- Closes the rear of a robot's base and carries every outside connection.
- Datum: base centreline and floor; sizes as (x, z) in mm.
- Base: flat rear face with an opening from x −84 to 84, z 58 to 184. M5 threads at (±88, 201), (0, 201), (±92, 49), (0, 49), and one for an earth screw at (−93, 72).
- To be carried, each body passing into the opening:
  - main connector, 200 V three-phase: body 33 × 84, flange 43 × 113, four M4 screws on 32 × 103;
  - battery holder: body 57 × 57, flange 78 × 64, two M4 screws 68 apart;
  - sockets with threads M24 × 1 and M16 × 1, the first with a 33 mm cap;
  - air fitting M12 × 1, hexagon 16.
- All are fitted before the panel goes on. Plugs are pushed in by hand.
- Workshop air; 3,000 a year.

Everything here is flat, so one laser-cut blank does the job, with no bends. The thickness comes from the threads. At 4 mm, S235 gives the M × 1 fittings four full turns and the M4 screws more than five, so all are tapped straight into the sheet and no loose nuts are needed.

The tall main connector stands upright at (−60, 130) through a 35 × 86 mm window. The battery holder sits lower on the other side at (48, 94), in a 57.5 mm square window. That leaves a column between them. The air fitting goes there at (−14, 88), 13 mm or more from either flange, so a spanner can reach it. The M24 socket sits above at (2, 160); its cap clears the battery flange by 19 mm. The M16 socket is at (60, 164).

The outline tapers from 206 mm at the bottom to 194 mm at the top and overlaps the opening on all sides. Seven plain 5.5 mm holes take the M5 screws. The panel is painted, all but a 12 mm circle round the earth screw's hole at (−93, 72), which is masked on both faces. Paint there could cut the panel off from the base's earth, a shock hazard beside a 200 V connector. A serrated washer, 10 mm across, goes under the screw's head and bites into the bare steel; a dab of grease keeps rust off. The earth path runs through this screw, so it goes in without thread lock, and the washer keeps it from working loose. The base's designer is asked to keep its thread, and a 12 mm circle round it, free of paint.

The model, in CadQuery:

```python
"""Connector panel."""

import cadquery as cq

CLEAR = {5: 5.5}

BASE_REAR = 125
PANEL_SCREWS = [(-88, 201), (0, 201), (88, 201), (-92, 49), (0, 49), (92, 49)]
EARTH_SCREW = [(-93, 72)]  # no paint within 12 across, on both faces; serrated washer under the head, no thread lock

PANEL_THICK = 4
PANEL_FACE = cq.Workplane("XZ", origin=(0, BASE_REAR + PANEL_THICK, 0))
CONNECTOR_AT, BATTERY_AT, USER_SOCKET_AT, CAMERA_SOCKET_AT, AIR_INLET_AT = (-60, 130), (48, 94), (2, 160), (60, 164), (-14, 88)
CONNECTOR_WINDOW = (35, 86)
CONNECTOR_HOLES = [(u, v) for u in (-16, 16) for v in (-51.5, 51.5)]
CONNECTOR_SCREWS = [(CONNECTOR_AT[0] + u, CONNECTOR_AT[1] + v) for u, v in CONNECTOR_HOLES]
BATTERY_SCREWS = [(BATTERY_AT[0] + u, BATTERY_AT[1]) for u in (-34, 34)]


def window(centre, width, height, radius):
    return PANEL_FACE.center(*centre).rect(width, height).extrude(PANEL_THICK).edges("|Y").fillet(radius)


def holes(spots, diameter):
    return PANEL_FACE.pushPoints(spots).circle(diameter / 2).extrude(PANEL_THICK)


panel = (
    PANEL_FACE.polyline([(103, 41), (97, 209), (-97, 209), (-103, 41)])
    .close()
    .extrude(PANEL_THICK)
    .edges("|Y")
    .fillet(5)
    .cut(window(CONNECTOR_AT, *CONNECTOR_WINDOW, 3))
    .cut(window(BATTERY_AT, 57.5, 57.5, 3))
    .cut(holes(PANEL_SCREWS + EARTH_SCREW, CLEAR[5]))
    .cut(holes(CONNECTOR_SCREWS + BATTERY_SCREWS, 4))
)

for spot, size in ((USER_SOCKET_AT, 24), (CAMERA_SOCKET_AT, 16), (AIR_INLET_AT, 12)):
    panel = panel.cut(holes([spot], size))

result = panel
```
